On a robot's drive, a toothed belt 15 mm wide runs between two pulleys. A fixed stop beside the belt's upper run must keep it from walking off outward, without touching it in normal running. The stop mounts on a flat side plate at an M6 thread 14 mm deep. Measured from that plate, the belt lies between 9.5 and 24.5 mm. Straight above the thread its teeth are 17 mm up and its back 20.5 mm, and it falls rearward at 9.5 degrees. The belt pulls with about 70 N at the motor's rating. Mud and dust get in. The robot has a left and a right drive, so four stops are made a year.

A block with a step does this in one piece. The belt passes over the low part, and the high part stands beside its outer edge. I saw the block from 40 × 30 mm bar in 6061, 50 mm long, mill it to 32 mm wide, round its four long edges to 3 mm, and mill away half its 30 mm height over the first 27 mm. That leaves the shoulder 2.5 mm from the belt's edge.

The 6.6 mm screw hole runs lengthwise, 7 mm below the block's middle. The step's floor is then 7 mm above the screw's axis, and the shoulder's top 22 mm, which is higher than the belt's back at the middle. The belt falls by 2.7 mm to the block's rear end, and its teeth still clear the floor there by about 7 mm.

A walking belt pushes with only part of its 70 N pull, and one M6 screw clamps the block firmly against that.

The model, in build123d:

```python
"""Belt keeper."""

from functools import cache
from build123d import *

CLEAR = {3: 3.4, 4: 4.5, 5: 5.5, 6: 6.6, 8: 9, 10: 11, 12: 12.2}
KEEPER_SIZE = (30, 32, 50)
KEEPER_R = 3
KEEPER_STEP, KEEPER_DROP = (15, 27), 7  # depth and length of the belt's way; the screw lies under it


def rod(dia, z0, z1, mode=Mode.ADD):
    with Locations((0, 0, (z0 + z1) / 2)):
        Cylinder(dia / 2, abs(z1 - z0), mode=mode)


def hole(dia, z0, z1):
    rod(dia, z0, z1, Mode.SUBTRACT)


def block(xs, ys, zs, mode=Mode.ADD):
    with Locations((sum(xs) / 2, sum(ys) / 2, sum(zs) / 2)):
        Box(abs(xs[1] - xs[0]), abs(ys[1] - ys[0]), abs(zs[1] - zs[0]), mode=mode)


def both(half):
    return -half, half


def slab(length, width, z0, z1, corner, mode=Mode.ADD):
    """A block with round upright corners."""
    with BuildSketch(Plane.XY.offset(z0)) as plan:
        RectangleRounded(length, width, corner)
    extrude(plan.sketch, z1 - z0, dir=(0, 0, 1), mode=mode)


@cache
def make_belt_keeper():
    """x is up; the belt runs over its step."""
    high, wide, length = KEEPER_SIZE
    with BuildPart() as keeper:
        slab(high, wide, 0, length, KEEPER_R)
        block((high / 2 - KEEPER_STEP[0], high), both(wide), (0, KEEPER_STEP[1]), Mode.SUBTRACT)
        with Locations((-KEEPER_DROP, 0)):
            hole(CLEAR[6], 0, length)
    return keeper.part


result = make_belt_keeper()
```
